- Cross member in a generator set's skid. It holds the front edge of the flat fuel tank's lid.
- Coordinates in mm: x from the centreline, y from the set's front, z from the ground.
- It spans between the skid rails, whose inner faces are at x ±655.
- The tank's front wall is at y 500 and needs 8 mm of play. A cross wall stands at y 380.
- The lid's underside is at z 226. It reaches forward to y 442 and takes M10 bolts at x ±180 and ±540, y 462. Their nuts go on from below.
- The bund's floor is at z 71.5. Spilt fuel must run freely under the part.
- The full tank weighs about 6 kN and stands on rubber strips. Assume that half of it comes on this part if the floor gives.
- Outdoors, with diesel and water about. Yearly need: 150.

This is a shelf for the lid that must not become a dam. An angle does both, laser-cut and folded from 4 mm S235, which welds to the rails. It is 1,310 mm long and fills the space between them.

The web is 70 mm deep. Its lower edge is 84.5 mm above the bund's floor, so a spill spreads under it.

As a cautious check I let the web alone carry half the tank: 3,000 × 1,310 / 8 = 491,000 N mm, and 491,000 / (4 × 70² / 6) = 150 MPa. S235 yields at 235 MPa.

The 50 mm flange points forward, away from the tank. Behind the web there are only 8 mm, where no nut could be fitted. In front the space is open to the cross wall. The flange ends level with the lid's front edge.

Four 11 mm holes take the M10 bolts and leave 1 mm for welding errors.

The model, in CadQuery:

```python
"""Tank rest. Takes the front of the tank's lid; what is spilt runs under it.

Built lying on the web's rear face. x is the set's own; y runs up, from 70 above the ground;
z runs toward the set's front, from the set's y 492.
"""

import cadquery as cq

WIDTH = 1500
HALF = WIDTH / 2
BEND_R = 4
RAIL_W = 95
WEB_X = HALF - RAIL_W
CROSS_T, CROSS_W, CROSS_H, TANK_REST_H = 4, 50, 156, 70
TANK_PLAY = 8
LID_BOLT = 38
LID_BOLTS_X = (-540, -180, 180, 540)

back = BEND_R + CROSS_T

# A flat sheet with a flange bent up along its far side
part = (
    cq.Workplane("YZ")
    .moveTo(CROSS_H - TANK_REST_H, 0)
    .lineTo(CROSS_H - back, 0)
    .tangentArcPoint((CROSS_H, back), relative=False)
    .lineTo(CROSS_H, CROSS_W)
    .lineTo(CROSS_H - CROSS_T, CROSS_W)
    .lineTo(CROSS_H - CROSS_T, back)
    .tangentArcPoint((CROSS_H - back, CROSS_T), relative=False)
    .lineTo(CROSS_H - TANK_REST_H, CROSS_T)
    .close()
    .extrude(WEB_X, both=True)
)

# Holes for the lid's bolts, through the flange
bolts = (
    cq.Workplane("XZ", origin=(0, CROSS_H, 0))
    .pushPoints([(x, LID_BOLT - TANK_PLAY) for x in LID_BOLTS_X])
    .circle(11 / 2)
    .extrude(7, both=True)
)

result = part.cut(bolts)
```
